We need a housing for a worm drive that turns a bomb disposal robot's turret or its front flippers. 200 a year.

Take the wheel's axis and mid-plane as the datum. The wheel is 98 mm across and 22 wide; its hub reaches from 13 behind to 28 ahead at most. A sealed 6005-2RS bearing carries the shaft between 13 and 25 behind. The worm crosses 63 above, in two 32004 bearings (42 outside) whose outer faces are 44 either side of centre. Covers 56 mm square with 42 spigots close its bore at ±50, each by four M4 on a 43 square.

The drive bolts to a flat 8 mm plate 28 ahead, with M6 at (±44, −44) and (±59, 18) and 4 mm dowels at (±30, 80). Other parts seal the plate's shaft hole. At 28 behind, six M3 on a 60 circle hold an encoder 68 across and a bracket.

Wheel torque peaks at 450 N m, which puts 10 kN along the worm. Grease must stay in.

What matters is that the worm's bore lies square to the wheel's axis and 63 mm from it, under 10 kN of thrust. I mill the case from one block of 6061. The bearing seat and dowel holes are cut in one holding, and the 42 mm worm bore goes through in one pass, so both its bearings share an axis.

The side toward the plate is left open. The wheel goes in there, and the plate becomes the lid. The wheel's room is 100 mm across, with 4 mm of wall round it.

Metal stays where force enters. The blocks at the worm's ends are 13 mm thick and full depth, because the covers' M4 threads carry the thrust: 10 kN over four is 2.5 kN each. The M6 ears are 9 mm thick and tied to the body by ribs. Between the end blocks, a narrow trough closes the underside of the worm's bore with 3 mm of wall.

The model, in CadQuery:

```python
"""Worm case. The origin is the brief's datum; Z, called UP here, runs ahead, toward the plate, and Y above, toward the worm."""

from math import atan2, degrees, hypot, sqrt
import cadquery as cq

SIDES = (1, -1)
LEAD_IN = 0.5
SEAT_6005 = 46.98
DOWEL_L = 12
DOWEL_TIGHT = 3.98
PITCH = {3: 0.5, 4: 0.7, 5: 0.8, 6: 1, 8: 1.25, 10: 1.5}
CORE = {3: 2.5, 4: 3.3, 5: 4.2, 6: 5, 8: 6.8, 10: 8.5}
CLEAR = {3: 3.4, 4: 4.5, 5: 5.5, 6: 6.6, 8: 9, 10: 11}

WORM_CENTRES = 63
WORM_HUB = (-13, 20)
WORM_ROOM = 100
WORM_BORE = 42
CASE_HALF, CASE_T, CASE_WALL, CASE_EAR = 50, 56, 4, 9
CASE_SCREWS, CASE_DOWELS = [(44, -44), (-44, -44), (59, 18), (-59, 18)], [(30, 80), (-30, 80)]
ENCODER_D = 68

half, floor, waist = CASE_T / 2, WORM_HUB[0] - 1, CASE_HALF - 13


def holes(points, d, depth):
    """Holes from points on a workplane that faces outward."""
    return points.circle(d / 2).extrude(-depth)


def tapped(points, m, depth):
    """Blind threads, drilled three pitches deeper."""
    return holes(points, m, depth).union(holes(points, CORE[m], depth + 3 * PITCH[m]))


def body(z, height):
    """The round worm room with the square worm housing above it."""
    r = WORM_ROOM / 2 + CASE_WALL
    y = sqrt(r**2 - CASE_HALF**2)
    top = WORM_CENTRES + half
    return (
        cq.Workplane("XY", origin=(0, 0, z))
        .moveTo(-CASE_HALF, y)
        .threePointArc((0, -r), (CASE_HALF, y))
        .lineTo(CASE_HALF, top)
        .lineTo(-CASE_HALF, top)
        .close()
        .extrude(height)
    )


def worm_ends(z):
    return (
        cq.Workplane("XY", origin=(0, WORM_CENTRES, z))
        .rarray(CASE_HALF + waist, 1, 2, 1)
        .rect(CASE_HALF - waist, CASE_T)
        .extrude(half)
    )


walls = body(floor - CASE_WALL, half - floor + CASE_WALL).edges("|Z").edges("<Y").fillet(12)

ears = body(half - CASE_EAR, CASE_EAR)
for x, y in CASE_SCREWS:
    y0 = max(y, 0)
    ears = ears.union(
        cq.Workplane("XY", origin=(x / 2, (y0 + y) / 2, half - CASE_EAR))
        .slot2D(hypot(x, y - y0) + 13, 13, degrees(atan2(y - y0, x)))
        .extrude(CASE_EAR)
    )
# the inside corners, where the ears leave the body
ears = ears.edges("|Z").filter(lambda e: hypot(e.Center().x, e.Center().y) < 56).fillet(4.1)

sump = (
    cq.Workplane("XY", origin=(0, WORM_CENTRES, CASE_WALL - half))
    .rect(2 * CASE_HALF, 30)
    .extrude(half)
    .union(worm_ends(CASE_WALL - half))
    .edges("|Z")
    .filter(lambda e: abs(e.Center().x) < waist + 1 and abs(e.Center().y - WORM_CENTRES) < 16)
    .fillet(6.5)
)

encoder_boss = cq.Workplane("XY", origin=(0, 0, -half)).circle(ENCODER_D / 2 + 1).extrude(half)

part = walls.union(ears).union(worm_ends(-half)).union(sump).union(encoder_boss)

# worm room, bearing seat and shaft hole
seat = SEAT_6005 / 2
part = part.cut(
    cq.Workplane("XZ")
    .polyline([
        (0, half),
        (WORM_ROOM / 2, half),
        (WORM_ROOM / 2, floor),
        (seat + LEAD_IN, floor),
        (seat, floor - LEAD_IN),
        (seat, floor - 11),
        (39 / 2, floor - 11),
        (39 / 2, -half),
        (0, -half),
    ])
    .close()
    .revolve(360, (0, 0, 0), (0, 1, 0))
)

# worm bore, with a lead-in at each end
bore = WORM_BORE / 2
part = part.cut(
    cq.Workplane("XY", origin=(0, WORM_CENTRES, 0))
    .polyline([
        (-CASE_HALF, 0),
        (-CASE_HALF, bore + LEAD_IN),
        (-CASE_HALF + LEAD_IN, bore),
        (CASE_HALF - LEAD_IN, bore),
        (CASE_HALF, bore + LEAD_IN),
        (CASE_HALF, 0),
    ])
    .close()
    .revolve(360, (0, 0, 0), (1, 0, 0))
)

for s in SIDES:
    worm_end = cq.Workplane(cq.Plane((s * CASE_HALF, WORM_CENTRES, 0), (0, 1, 0), (s, 0, 0)))
    part = part.cut(tapped(worm_end.rarray(43, 43, 2, 2), 4, 9))

front = cq.Workplane("XY", origin=(0, 0, half))
part = part.cut(holes(front.pushPoints(CASE_SCREWS), CLEAR[6], CASE_EAR))
part = part.cut(holes(front.pushPoints(CASE_DOWELS), DOWEL_TIGHT, DOWEL_L / 2 + 2))

# encoder and drum screws take turns on one bolt circle
back = cq.Workplane(cq.Plane((0, 0, -half), (1, 0, 0), (0, 0, -1)))
part = part.cut(tapped(back.polarArray(30, 90, 360, 6), 3, 9))

result = part
```
